The back of our toy car should show a glassy light strip. It is for looks only; no lamp sits behind it.

The strip fills a window in the sloping rear wall, 42.2 mm wide and 9.4 mm high in the middle, 9.0 mm at the ends. The wall is 1.5 mm thick. It is split upright in the middle, and its halves close on the strip from left and right. Inside, a rib at each end, from 20 mm off the middle outward, stands 3.2 mm behind the wall's outer face as it lies in the middle; at the ribs the wall itself has leaned about 0.25 mm inward. The floor pan's edge runs 7.2 mm below the window's centre line.

It must not come out under a child's fingers, and should stand slightly proud. We build 200,000 toys a year, one strip each.

Since the wall closes round the strip, it can be trapped and needs neither screw nor cement. A flange of 11.4 x 44.8 mm is larger than the window all round, so the strip cannot be pulled out. It is 1.1 mm thick and lies in the 1.45 mm between wall and ribs, and it ends 5.7 mm below the centre line, clear of the floor pan.

The face block is 8.8 x 42 mm and rises 2.4 mm from the flange. Wherever the flange settles, the face stands 0.3 to 0.9 mm proud.

I mould it in translucent ABS and hollow it from behind, which leaves about 1.3 mm of face and sides. A solid block would show sink marks. The sides lean 1° so that it leaves the mould, and the face corners have 3 mm radii.

The part in build123d (millimetres):

```python
"""Rear lens, drawn about the middle of its flange's front face: x along the wall's slope, y across the car, z out through the window."""

import math
from build123d import *

WALL = 1.5
DRAFT = 1.0


def tan(degrees):
    return math.tan(math.radians(degrees))


def rect(x0, x1, y0, y1, r=0):
    return [(x0, y0, r), (x1, y0, r), (x1, y1, r), (x0, y1, r)]


def shrunk(points, inset):
    """Corners (x, y, radius) of the polygon that lies inset inside the given one."""
    at = [Vector(p[0], p[1]) for p in points]
    hand = math.copysign(1, sum(a.cross(b).Z for a, b in zip(at, at[1:] + at[:1])))
    out = []
    for k, p in enumerate(at):
        u, v = (p - at[k - 1]).normalized(), (at[(k + 1) % len(at)] - p).normalized()
        q = p + Vector(-u.Y - v.Y, u.X + v.X) * (hand * inset / (1 + u.dot(v)))
        r = points[k][2] if len(points[k]) > 2 else 0
        out.append((q.X, q.Y, r and max(r - inset * math.copysign(1, hand * u.cross(v).Z), 0.2)))
    return out


def outline(points, z=0.0, inset=0.0):
    """Sketch of a polygon with rounded corners (x, y, radius), at height z."""
    corners = shrunk(points, inset)
    at, ends = [Vector(x, y, z) for x, y, _ in corners], []
    for k, p in enumerate(at):
        back, on = at[k - 1] - p, at[(k + 1) % len(at)] - p
        reach = min(corners[k][2] / tan(back.get_angle(on) / 2), 0.48 * back.length, 0.48 * on.length)
        ends.append((p + back.normalized() * reach, p + on.normalized() * reach, -back))
    edges = []
    for k, (a, b, way) in enumerate(ends):
        if corners[k][2]:
            edges.append(Edge.make_tangent_arc(a, way, b))
        edges.append(Edge.make_line(b, ends[(k + 1) % len(at)][0]))
    return Face(Wire(edges))


def lofted(sections, ruled=True):
    return Solid.make_loft([s.outer_wire() for s in sections], ruled)


def pad(points, z0, z1, draft=DRAFT, inset=0.0, edge=0.0):
    """A drafted prism that narrows from z0 to z1, where its edge may be bevelled."""
    lean, up = abs(z1 - z0) * tan(draft), math.copysign(1, z1 - z0)
    rings = [(z0, 0), (z1 - up * edge, lean), (z1, lean + edge)] if edge else [(z0, 0), (z1, lean)]
    return lofted([outline(points, z, inset + more) for z, more in rings])


REAR_LENS_H = 9.0
REAR_LENS_SIDE = 21.0

with BuildPart() as part:
    extrude(outline(rect(-REAR_LENS_H / 2 + 0.1, REAR_LENS_H / 2 - 0.1, -REAR_LENS_SIDE, REAR_LENS_SIDE, 3)), amount=WALL + 0.9, taper=DRAFT)
    extrude(outline(rect(-REAR_LENS_H / 2 - 1.2, REAR_LENS_H / 2 + 1.2, -REAR_LENS_SIDE - 1.4, REAR_LENS_SIDE + 1.4, 1)), amount=-1.1)  # flange
    add(pad(rect(-REAR_LENS_H / 2, REAR_LENS_H / 2, -REAR_LENS_SIDE, REAR_LENS_SIDE, 3), -1.1, WALL - 0.4, DRAFT, 1.4), mode=Mode.SUBTRACT)

result = part.part
```
